Deck for a rack-mounted pump controller, indoors, 400 a year. It carries most of what is inside, including a 9.5 kg transformer. Datum: x from the case centre, y from the rear face, mm.

Side walls are 438 apart inside; M4 screws enter at y 70, 180, 290, 15 above the deck's underside. Free length: y 28 to 340. Two stiffeners, 426 x 56, go underneath at y 165 and 280.

On top:
- M3 board spacers: (92,60) (180,60) (180,142) (92,224) (180,224); x -59 and 21 at y 59, 113, 167; (-199,101) (-147,101) (-79,101) (-199,165) (-79,165)
- M4: (±37.5 from -140,68); x 112 and 178 at y 247, 313; (-18,290) (78,270)
- M5, transformer: x -201 and -33 at y 200, 280
- M4 from below, heat sink: x 42 and 62 at y 74, 210
- M4 earth studs: (-200,44) (-170,316) (200,60) (-40,316) (136,316)
- M3 cable mounts: (-31,45) (61,45) (-12,224) (-101,42)

The deck must carry a heavy transformer between two walls and offer some forty fixing points on one flat face. I cut it by laser from 2.5 mm galvanised steel and fold up four flanges, so it needs no welded corners. Notches of 7 mm at the corners keep the bends apart.

The tray is 438 x 300 mm. The side flanges are 24 mm high, which leaves 9 mm of sheet above the centre of each wall screw's nut. The end flanges are 14 mm and stiffen the front and rear edges.

In 2.5 mm sheet an M4 thread has only 3.6 turns and an M5 has 3.1, so those holes are 5.4 and 6.4 mm, for pressed-in nuts. The cable mounts carry little, and their M3 threads, with five turns, are tapped straight into the sheet. Spacers and earth studs press into 4.2 and 4 mm holes. The heat sink's screws pass up through 4.5 mm clearance holes.

The model, in build123d:

```python
"""Chassis. The origin is the middle of the deck's underside, so the solid's y is the brief's y less 180; the flanges point to +z.
Places on the deck are listed with the brief's y; DECK_HOLES and DECK_TAPS take off the 180."""

from math import cos, radians, sin
from build123d import *

WIDTH = 443
DEPTH = 360
WEB = 2.5
TRAY_T = 2.5
TRAY_W = WIDTH - 2 * WEB
TRAY_D = 300
TRAY_SIDE, TRAY_END, TRAY_NOTCH, TRAY_SCREW_Y, TRAY_SCREW_Z = 24, 14, 7, (-110, 0, 110), 15
POWER_AT, POWER_SIZE = (76, 54), (110, 176)
POWER_HOLES = [(16, 6), (104, 6), (104, 88), (16, 170), (104, 170)]
CONTROL_AT = (-64, 54)
CONTROL_HOLES = [(x, y) for x in (5, 85) for y in (5, 59, 113)]
RELAY_AT = (-204, 96)
RELAY_HOLES = [(5, 5), (57, 5), (125, 5), (5, 69), (125, 69)]
SINK_AT = (78, POWER_AT[1])
SINK_L = POWER_SIZE[1]
SINK_SCREWS = [(x, y) for x in (-16, -36) for y in (20, SINK_L - 20)]
FILTER_AT = (-140, 68)
FILTER_PITCH = 75
CANS = [(112, 280), (178, 280)]
CLAMP_PITCH = 66
STUDS = [(-200, 44), (-170, 316), (200, 60), (-40, 316), (136, 316)]
MOUNT_SCREW = 9
DECK_TIES = [(-40, 45, 0), (70, 45, 180), (-12, 215, 90), (-110, 42, 0)]  # x, y, turn
MAIN_AT = (-117, 240)
MAIN_FIXINGS = (168, 80)
CHOKE_AT = (30, 280)
CHOKE_FIXINGS = (96, 20)
CLEAR = {2.5: 2.9, 3: 3.4, 4: 4.5, 5: 5.5, 6: 6.6}
CLINCH_HOLE = {4: 5.4, 5: 6.4}
POST_HOLE = 4.2


def shifted(origin, points):
    return [(origin[0] + x, origin[1] + y) for x, y in points]


def corners(dx, dy):
    return [(s * dx / 2, t * dy / 2) for s in (-1, 1) for t in (-1, 1)]


def tie_screws(ties):
    return [(x + MOUNT_SCREW * cos(radians(a)), y + MOUNT_SCREW * sin(radians(a))) for x, y, a in ties]


POSTS = shifted(POWER_AT, POWER_HOLES) + shifted(CONTROL_AT, CONTROL_HOLES) + shifted(RELAY_AT, RELAY_HOLES)
DECK_NUTS = shifted(FILTER_AT, [(-FILTER_PITCH / 2, 0), (FILTER_PITCH / 2, 0)]) + [(x, y + s * CLAMP_PITCH / 2) for x, y in CANS for s in (-1, 1)]
MAIN_HOLES, CHOKE_HOLES = corners(*MAIN_FIXINGS), corners(*CHOKE_FIXINGS)[1:3]
MAIN_NUTS, CHOKE_NUTS = shifted(MAIN_AT, MAIN_HOLES), shifted(CHOKE_AT, CHOKE_HOLES)
DECK_HOLES = [((x, y - DEPTH / 2), d) for places, d in (
    (POSTS, POST_HOLE), (DECK_NUTS + CHOKE_NUTS, CLINCH_HOLE[4]), (MAIN_NUTS, CLINCH_HOLE[5]), (STUDS, 4),
    (shifted(SINK_AT, SINK_SCREWS), CLEAR[4])) for x, y in places]
DECK_TAPS = shifted((0, -DEPTH / 2), tie_screws(DECK_TIES))


def channel(width, height):
    with BuildSketch() as section:
        RectangleRounded(width, 3 * height, 2 * TRAY_T, align=(Align.CENTER, Align.MIN))
        offset(amount=-TRAY_T, mode=Mode.SUBTRACT)
        Rectangle(width, 2 * height, mode=Mode.INTERSECT)
    return section.sketch


with BuildPart() as chassis:
    extrude(Plane.XZ * channel(TRAY_W, TRAY_SIDE), TRAY_D / 2 - TRAY_NOTCH, both=True)
    extrude(Plane.YZ * channel(TRAY_D, TRAY_END), TRAY_W / 2 - TRAY_NOTCH, both=True)
    with BuildSketch():
        for place, d in DECK_HOLES:
            with Locations(place):
                Circle(d / 2)
    extrude(amount=TRAY_T, mode=Mode.SUBTRACT)
    with Locations(Plane.YZ), Locations(*[(y, TRAY_SCREW_Z) for y in TRAY_SCREW_Y]):
        Hole(CLINCH_HOLE[4] / 2)
    with Locations(*DECK_TAPS):
        Hole(1.5)

result = chassis.part
```
